A fuse's blade is the moving contact of this 160 A switch, and the part wanted is the fixed contact that grips it, six to a switch and 180,000 a year, for 1,500 operations in air of up to 55 °C. Measured from the fuse's middle outward, the 6 mm thick blade ends at 39.25 mm, the contact may begin between 27.5 and 29 mm, and the copper strap that carries it has 3.2 mm holes at 35.75 and 44.75 mm; the blade stands 19 to 34 mm in front of the strap. A steel spring 11 mm wide, centred 24.5 mm in front of the strap, adds about 70 N to each side of the 90 N wanted, and a touch guard slides on from the front, with a wall from 29.7 to 30.9 mm that leaves a channel 12.4 mm wide.

Copper carries the current but loses spring force when warm, so the steel spring does most of the gripping. The contact is one 1.5 mm copper strip, stamped and bent into a foot with two jaws, then silvered for the sliding. The jaws are formed slightly closer than they sit on the blade, which adds about 20 N a side.

They begin 28.75 mm from the fuse's middle and so grip 10.5 mm of the blade. Their tips flare to 8.5 mm to guide it in.

Notches 11.4 mm wide and 4.9 mm deep locate the spring. They leave 15.6 mm of each jaw: 2 × 15.6 × 1.5 = 46.8 mm², or 3.4 A/mm² at 160 A.

Toward the foot the jaws spread wider than the guard's channel. There the strip is cut back by 2.5 mm to begin at 31.25 mm, 0.35 mm clear of the guard's wall. The inner bend radius equals the thickness, so the copper doesn't crack. Two rivets hold the foot.

The model, in build123d:

```python
"""Lyre contact. Drawn as it sits on the 6 mm blade of an NH00 fuse; with its spring the empty jaws close to 5.

The strap's front face is y = 0, and the jaws point to -y. z runs outward from the fuse, whose middle is at z = -39.
The sizes named _Y, and JAW_END, count from the front of the switch's base, where the strap's face is at 41.
"""

from collections import namedtuple
from build123d import *

DRAFT = 0.6
BLADE = 6
BLADE_Y = 22
JAW_REACH = 2.5
LYRE_WIDE = 18
LYRE_THICK = 1.5
JAW_END = BLADE_Y + 4
SPRING_Y, NOTCH_DEEP = 16.5, JAW_REACH + 2.4
STRAP_Y = 41
RIVET_HOLE = 3.2
RIVETS = (-4.5, 4.5)
Strip = namedtuple("Strip", "plane path thick radius wide")
THROAT = (BLADE + LYRE_THICK) / 2
JAW = [(6.8, -LYRE_THICK / 2), (THROAT, -18.5), (THROAT, -30.5), (THROAT + 1.2, -33.75)]
LYRE = Strip(Plane.XY, [(-x, y) for x, y in JAW[::-1]] + JAW, LYRE_THICK, 1.5, LYRE_WIDE + JAW_REACH)
LEG = [(8, 6.2), (-3.5, 4.7), (-6.1, 5.8)]
SPRING = Strip(Plane.ZX, [(z, -x) for z, x in LEG[::-1]] + LEG, 0.8, 3.2, 11)
CUT = Mode.SUBTRACT
PLANES = {"x": Plane.YZ, "y": Plane.XZ, "z": Plane.XY}


def about(half, middle=0):
    return middle - half, middle + half


def span(u, v, mode=Mode.ADD):
    """A rectangle between two pairs of sizes."""
    with Locations((sum(u) / 2, sum(v) / 2)):
        Rectangle(abs(u[1] - u[0]), abs(v[1] - v[0]), mode=mode)


def pull(sketch, axis, start, end, mode=Mode.ADD, draft=DRAFT):
    """Extrudes a sketch of the other two coordinates along an axis; it narrows from start to end by the draft."""
    solid = Part([Solid.extrude_taper(face, (0, 0, abs(end - start)), draft) if draft else Solid.extrude(face, (0, 0, abs(end - start)))
                  for face in sketch.sketch_local.faces()])
    way = -1 if axis == "y" else 1
    if way * (end - start) < 0:
        solid = solid.mirror(Plane.XY)
    return add(PLANES[axis].offset(way * start) * solid, mode=mode)


def block(x, y, z, axis, mode=Mode.ADD, draft=DRAFT):
    """A drafted box: along the axis it narrows from the first size of that pair to the second."""
    u, v, along = {"x": (y, z, x), "y": (x, z, y), "z": (x, y, z)}[axis]
    with BuildSketch() as foot:
        span(u, v)
    return pull(foot, axis, *along, mode, draft)


def pins(places, d, axis, start, end, mode=Mode.ADD, draft=DRAFT):
    """Round bosses or cored holes."""
    with BuildSketch() as rounds:
        with Locations(*places):
            Circle(d / 2)
    return pull(rounds, axis, start, end, mode, draft)


def bent(strip):
    with BuildSketch(strip.plane) as edge:
        with BuildLine():
            FilletPolyline(*strip.path, radius=strip.radius + strip.thick / 2)
        trace(line_width=strip.thick)
    extrude(edge.sketch, strip.wide / 2, both=True)


with BuildPart() as lyre:
    bent(LYRE)
    pins([(0, z + JAW_REACH / 2) for z in RIVETS], RIVET_HOLE, "y", 0, -LYRE_THICK, CUT, 0)
    block(about(8), about(SPRING.wide / 2 + 0.2, SPRING_Y - STRAP_Y), (LYRE.wide / 2 - NOTCH_DEEP, LYRE.wide), "z", CUT, 0)
    block(about(8), (JAW_END - STRAP_Y, 0), (-LYRE.wide, JAW_REACH - LYRE.wide / 2), "z", CUT, 0)  # the jaws reach past the foot toward the fuse

result = lyre.part
```
